Two motor controllers sit on opposite sides of a drone's round carbon arm, 50 mm in diameter, and need flat seats there. Each controller is a case with an open back, 100 mm along the arm and 53 mm high, of about 0.3 kg; its back must be closed watertight through a flat 1 mm gasket, and its two M3 screws pass 23 mm above and below the arm's axis, at mid-length. The part may not be drilled into the tube, it is hosed down and shaken on trailers, and 120,000 are needed a year.

What is missing is a square outside on a round tube, the same all along, so I extrude it in 6063-T6 and saw it to 102 mm. It is 53.4 mm square with a 50.6 mm bore. A bore of 50.2 mm, with 0.1 mm all round for glue, is too tight for an extrusion: a bore of this width may come out 0.4 mm larger or smaller, and at 49.8 mm it won't pass over the tube. With 50.6 mm the gap is 0.1 to 0.5 mm all round, which takes a gap-filling glue, and the wall is still 1.4 mm at the middle of each side and 1.2 mm behind the corner channels. Its flat sides close the backs of both cases and give the gaskets an even face.

At the middle of each side the wall is only 1.4 mm, too thin for a thread. The screws fall near the corners, where the square leaves metal. There I keep 6 mm for the M3 threads and hollow out the rest with a channel in each corner.

Six holes in the top face finish it. The two in the middle take the glue after the mount has been slid into place, and the outer four air the two upper corner channels. The piece is painted.

CAD program (build123d, mm):

```python
"""Controller mount."""

from build123d import *

PITCH = {2.5: 0.45, 3: 0.5, 4: 0.7, 5: 0.8, 6: 1, 8: 1.25, 10: 1, 18: 1, 24: 1.5}
TUBE_D = 50
GLUE_GAP = 0.3  # 0.1 to 0.5 within the extrusion's tolerance
ESC_L = 100
ESC_SCREW = 23
MOUNT_L = 102
MOUNT_W = 26.7
ALONG_X = Plane.YZ


def outline(points, r=0):
    """A polygon with rounded corners; a third number on a point is its own radius."""
    turn = sum(a[0] * b[1] - b[0] * a[1] for a, b in zip(points, [*points[1:], points[0]]))
    with BuildSketch() as sketch:
        Polygon(*[p[:2] for p in (points if turn > 0 else points[::-1])], align=None)
        for p in points:
            if radius := p[2] if len(p) > 2 else r:
                fillet(sketch.vertices().sort_by_distance((*p[:2], 0))[0], radius)
    return sketch.sketch


def pad(sketches, z0, z1, draft=0, on=Plane.XY, mode=Mode.ADD):
    """Extrudes a sketch, or several, from height z0 to z1 over a plane; with draft it narrows toward z1."""
    solids = []
    for sketch in sketches if isinstance(sketches, list) else [sketches]:
        solid = extrude(sketch, z1 - z0, dir=(0, 0, 1), mode=Mode.PRIVATE).solid()
        if draft:
            sides = [face for face in solid.faces() if abs(face.normal_at().Z) < 0.5]
            solid = solid.draft(sides, Plane.XY, draft if z1 > z0 else -draft)
        solids.append(solid.moved(on.offset(z0).location))
    return add(solids, mode=mode)


def hole(at, along, d, depth, **more):
    return {"at": list(Vector(at)), "along": list(Vector(along)), "d": d, "depth": depth, **more}


def tapped(at, along, size, depth):
    """A metric thread, drilled three pitches deeper."""
    return hole(at, along, round(size - PITCH[size], 2), depth + 3 * PITCH[size], tap=size, tap_depth=depth)


def drill(holes):
    tools = []
    for h in holes:
        r, depth = h.get("ream", h["d"]) / 2, h["depth"]
        mouth = [(h["tap"] / 2, -1), (h["tap"] / 2, h["tap_depth"]), (r, h["tap_depth"])] if "tap" in h else [(r, -1)]
        section = outline([(0, -1), *mouth, (r, depth), (0, depth + 0.6 * r)])
        plane = Plane(h["at"], z_dir=h["along"])
        tools.append(revolve(section.moved(plane.location * Plane.XZ.location), Axis(h["at"], h["along"]), mode=Mode.PRIVATE).solid())
    add(tools, mode=Mode.SUBTRACT)


DOWN = (0, 0, -1)


def mount_section():
    with BuildSketch() as sketch:
        RectangleRounded(2 * MOUNT_W, 2 * MOUNT_W, 0.6)
        Circle(TUBE_D / 2 + GLUE_GAP, mode=Mode.SUBTRACT)
        for a in (1, -1):
            for b in (1, -1):
                add(outline([(a * 20.7, b * 25), (a * 11, b * 25), (a * 20.7, b * 17.5)], 1), mode=Mode.SUBTRACT)
    return sketch.sketch


def mount_holes():
    """The controllers' threads, and six holes on top: the outer ones air the corner channels, the middle ones take the glue."""
    top = [hole((x, y, MOUNT_W), DOWN, 6, 2.2) for x in (14, 32) for y in (-17, 0, 17)]
    return top + [tapped((0, a * MOUNT_W, b * ESC_SCREW), (0, -a, 0), 3, 7.5) for a in (1, -1) for b in (1, -1)]


with BuildPart() as part:
    pad(mount_section(), ESC_L / 2 - MOUNT_L, ESC_L / 2, on=ALONG_X)
    drill(mount_holes())

result = part.part
```
